This worm wheel tilts the cradle of a CNC rotary table, 48 turns of the worm to one of the wheel, and links the cradle to its brake. The steel worm, 89.5 mm from the wheel's axis, is single-start and right-hand, of module 3 and 35 mm reference diameter, with a thread that thickens by 0.03 mm per millimetre so that shifting it resets the play, 0.015 mm when cold; from the mesh plane, a collar meets the wheel 15 mm to one side, and a brake disc, backed by a 112 mm ring, 35.05 mm to the other. The shaft is 70 mm with a 20 x 12 key, twelve M8 screws on 95 mm run through everything, the housing leaves 164 mm across, and the load is 684 N m at the motor's peak or 900 N m from the brake, in gear oil, for 30 tables a year.

Only a wheel cut for this worm's two leads will mesh with it. A hob for that would be a special tool for 30 wheels a year, so the teeth are milled on five axes and lapped with their own worm.

CuAl10 bronze slides on hard steel and is strong enough for 684 / 0.072 = 9.5 kN at the teeth. Their bending stress is estimated at 190 N/mm² against a yield of 280, still to be tested.

The rim is 155 mm across and 30 mm wide, with a throat that wraps the worm to spread the contact. The flanks are eased by 0.04 mm toward the faces and 0.02 mm at the tips, where oil enters.

A 112 mm hub reaches from the rim to the brake disc and matches the ring behind it, so the disc is clamped evenly. Twelve 9 mm holes run right through, and the broached keyway leaves 3.1 mm to the nearest. The blank is turned from cast tube.

CAD program (FreeCAD, mm):

```python
"""Tilt wheel."""

import FreeCAD as App
import Part
from FreeCAD import Vector
from math import atan2, cos, degrees, hypot, pi, radians, sin, sqrt, tan

PZ = Vector(0, 0, 1)
CLEARANCE = {8: 9}


def polar(r, angle):
    return r * cos(radians(angle)), r * sin(radians(angle))


def circle(d, n, start=0):
    return [polar(d / 2, start + 360 * k / n) for k in range(n)]


ROOT_R = 0.5  # in the corners of shoulders, key seats and keyways
DRIVE_LENGTH = 132

# The keyway of a parallel key to DIN 6885 A
KEY_WIDTH = 20
KEY_IN_HUB = 4.9

# A single-start, right-hand, dual-lead worm and its throated wheel. Shifting the worm along its axis sets the backlash.
MODULE = 3
TEETH = 48
WORM_D = 35
WIDTH = 30
TAPER = -0.03  # the thread thickens by 0.03 a millimetre toward -x, where the worm lies on the wheel's -y side
TIP_D = WORM_D + 2 * MODULE
THROAT_R = WORM_D / 2 - MODULE
WHEEL_D = round(MODULE * (TEETH + 3.6))
CENTRES = (MODULE * TEETH + WORM_D) / 2
LEAD = pi * MODULE


def flank_lead(side):
    return LEAD * (1 - side * TAPER / 2)


def flank(side, r, turns):
    """The place along the wheel's +x of the groove's upper (1) or lower (-1) flank at that radius, so many turns from the mesh."""
    return side * (LEAD / 4 + (r - WORM_D / 2) * tan(radians(PRESSURE_ANGLE))) + turns * flank_lead(side)


PRESSURE_ANGLE = 20
FLANK_POINTS = 5
FLANK_PLANES = [-1, -0.88, -0.65, -0.35, 0, 0.35, 0.65, 0.88, 1]  # a wheel's flank is lofted through these shares of half its width
WORM_BACKLASH = 0.015
CROWNING, TIP_RELIEF = 0.04, 0.02  # a wheel's flanks are eased toward its faces and its tips, where the oil enters
TILT_MESH = 56  # from the drive housing's face


def keyway(shaft_d, start, end):
    floor = shaft_d / 2 + KEY_IN_HUB
    slot = Part.makeBox(floor, KEY_WIDTH, end - start, Vector(0, -KEY_WIDTH / 2, start))
    corners = [e for e in slot.Edges if e.BoundBox.ZLength > 1 and e.CenterOfMass.x > floor / 2]
    return slot.makeFillet(ROOT_R, corners)


def wheel_flank(side, z):
    """Points (r, angle) from root to tip of a tooth's flank in the plane z: the line on which the worm's flank rolls there."""
    pitch_r = TEETH * flank_lead(side) / (2 * pi)
    play = WORM_BACKLASH / 2 + CROWNING * (2 * z / WIDTH) ** 4
    reach, line = sqrt((TIP_D / 2 + 0.1) ** 2 - z ** 2), []
    while len(line) < 10 or line[-1][0] < WHEEL_D / 2 + 0.2:
        here, deeper = (flank(side, hypot(u, z), atan2(z, u) / (2 * pi)) for u in (reach, reach + 0.01))
        contact, height = (CENTRES - pitch_r - reach) * 0.01 / (deeper - here), CENTRES - reach
        r = hypot(contact, height)
        relief = TIP_RELIEF * (max(r - pitch_r, 0) / MODULE) ** 2
        line.append((r, degrees(atan2(contact, height) + (here - contact - side * (play + relief)) / pitch_r)))
        reach -= 0.01
    return [line[k * (len(line) - 1) // (FLANK_POINTS - 1)] for k in range(FLANK_POINTS)]


def flank_curve(points):
    curve = Part.BSplineCurve()
    curve.interpolate(Points=points, Parameters=[float(k) for k in range(len(points))])
    return curve.toShape()


def wheel_gap():
    """The gap after the tooth that stands on -y. It curves round the worm, which lies there along +x."""
    step = 360 / TEETH
    sections = []
    for share in FLANK_PLANES:
        z = share * (WIDTH / 2 + 0.1)
        behind = [Vector(*polar(r, a - 90), z) for r, a in wheel_flank(1, z)]
        ahead = [Vector(*polar(r, a + step - 90), z) for r, a in wheel_flank(-1, z)]
        floor = CENTRES - sqrt((TIP_D / 2 + 0.25 * MODULE) ** 2 - z ** 2)
        middle = atan2(behind[0].y + ahead[0].y, behind[0].x + ahead[0].x)
        bottom = Vector(floor * cos(middle), floor * sin(middle), z)
        sections.append(Part.Wire([
            flank_curve(behind[::-1]),
            Part.Arc(behind[0], bottom, ahead[0]).toShape(),
            flank_curve(ahead),
            Part.LineSegment(ahead[-1], behind[-1]).toShape(),
        ]))
    return Part.makeLoft(sections, True, False, False, 8)


def wheel_profile(hub_d, shaft_d, hub_end, edge=0.5):
    """Half the section of the wheel and its hub, with both ends chamfered."""
    half = WIDTH / 2
    corners = [
        (shaft_d / 2, hub_end),
        (hub_d / 2 - edge, hub_end),
        (hub_d / 2, hub_end + edge),
        (hub_d / 2, -half),
        (WHEEL_D / 2, -half),
        (WHEEL_D / 2, half - edge),
        (WHEEL_D / 2 - edge, half),
        (shaft_d / 2, half),
    ]
    points = [Vector(r, 0, z) for r, z in corners]
    return Part.Face(Part.makePolygon(points + points[:1]))


HUB_D = 112
HUB_SCREWS = circle(95, 12)
SHAFT_D = 70
BRAKE_FACE = 41
DISC_T = 1
DISC_GAP = 0.05
DISC_AT = BRAKE_FACE - DISC_GAP - DISC_T
hub_end = TILT_MESH - DRIVE_LENGTH + DISC_AT + DISC_T
length = WIDTH / 2 - hub_end

gap = wheel_gap()
wheel = wheel_profile(HUB_D, SHAFT_D, hub_end).revolve(Vector(0, 0, 0), PZ, 360)
wheel = wheel.cut(Part.makeTorus(CENTRES, THROAT_R))
wheel = wheel.rotated(Vector(0, 0, 0), PZ, 180 / TEETH)  # the seams go into a gap, and leave the teeth whole
wheel = wheel.cut([Part.makeCylinder(CLEARANCE[8] / 2, length, Vector(x, y, hub_end)) for x, y in HUB_SCREWS])
wheel = wheel.cut(keyway(SHAFT_D, hub_end, WIDTH / 2))
wheel = wheel.cut([gap.rotated(Vector(0, 0, 0), PZ, 360 * k / TEETH) for k in range(TEETH)])

result = wheel
Part.show(result)
```
